This is the front half of a fixed cover round an instrument's lift, 200 a year, seen by the user and wiped daily. Heights are from the case top and depths from the cover's front face: it passes a 270 × 150 mm opening in the 1 mm case top, joins a rear half at depth 75 whose sides end at height 155, and surrounds a sliding sleeve 264 × 144 mm, whose lower edge rises to height 145. When the head comes down, a 284 mm wide beam reaches height 202 between depths 10 and 84, where a finger needs 25 mm of room, and the head's roof reaches 216. The recess in the head that takes the cover passes 7 mm beside it and 8 mm in front of it, with its lower edge 106 mm under the roof. The descent stops when about 105 N holds the head up.

The shape is half a rectangular tube, so I fold it from one 1 mm DC01 sheet: a 270 mm front and two 75 mm deep sides. It is laser cut, welded to the rear half and the case, and powder coated. With 1 mm walls the sleeve has 2 mm of air on each side.

The front wall rises to height 208. It stays 8 mm under the lowered roof and overlaps the raised sleeve by 63 mm, which hides the lift from the user. Those 8 mm are too few for a finger, but none gets in: the recess closes round the cover while the roof is still 106 mm above the wall. A finger laid on the top edge before that is pressed by the recess's edge until the lift stops, at about 105 N. The sides can't go so high, because the beam would land on them. They are cut down to 155, level with the rear half. That leaves 47 mm under the beam for a finger and still overlaps the sleeve by 10 mm.

Only the first 5 mm of each side runs to full height, as a folded edge that stiffens the front wall. The lower 6 mm stands inside the case opening for the weld.

CAD program (CadQuery, mm):

```python
"""Column front. z = 0 is its lower edge, 6 below the case top; y = 0 is the seam with the rear half, 75 behind the front face, and y runs rearward."""

import cadquery as cq

SKIN_T = 1
DECK_TOP = 280
COLUMN_W = 270
COLUMN_D = 150
COLUMN_TOP = 488
COLUMN_Z = DECK_TOP - 6
COLUMN_NOTCH, COLUMN_POST = 53, 5  # behind posts 5 deep the sides are cut down by 53, so that the lowered beam leaves a finger 25 or more (ISO 13854)


def half_tube(width, depth, z0, z1):
    """The front half of a folded rectangular tube about z."""
    t = SKIN_T
    outer, inner = (
        cq.Workplane("XY", origin=(0, inset - depth / 2, z0))
        .box(width - 2 * inset, depth / 2 - inset, z1 - z0, centered=(True, False, False))
        .edges("|Z and <Y")
        .fillet(2 * t - inset)
        for inset in (0, t)
    )
    return outer.cut(inner)


height = COLUMN_TOP - COLUMN_Z
notch = cq.Workplane("XY", origin=(0, COLUMN_POST - COLUMN_D / 2, height - COLUMN_NOTCH)).box(
    2 * COLUMN_W, COLUMN_D / 2, COLUMN_NOTCH, centered=(True, False, False)
)
half = half_tube(COLUMN_W, COLUMN_D, 0, height).cut(notch)

result = half
```
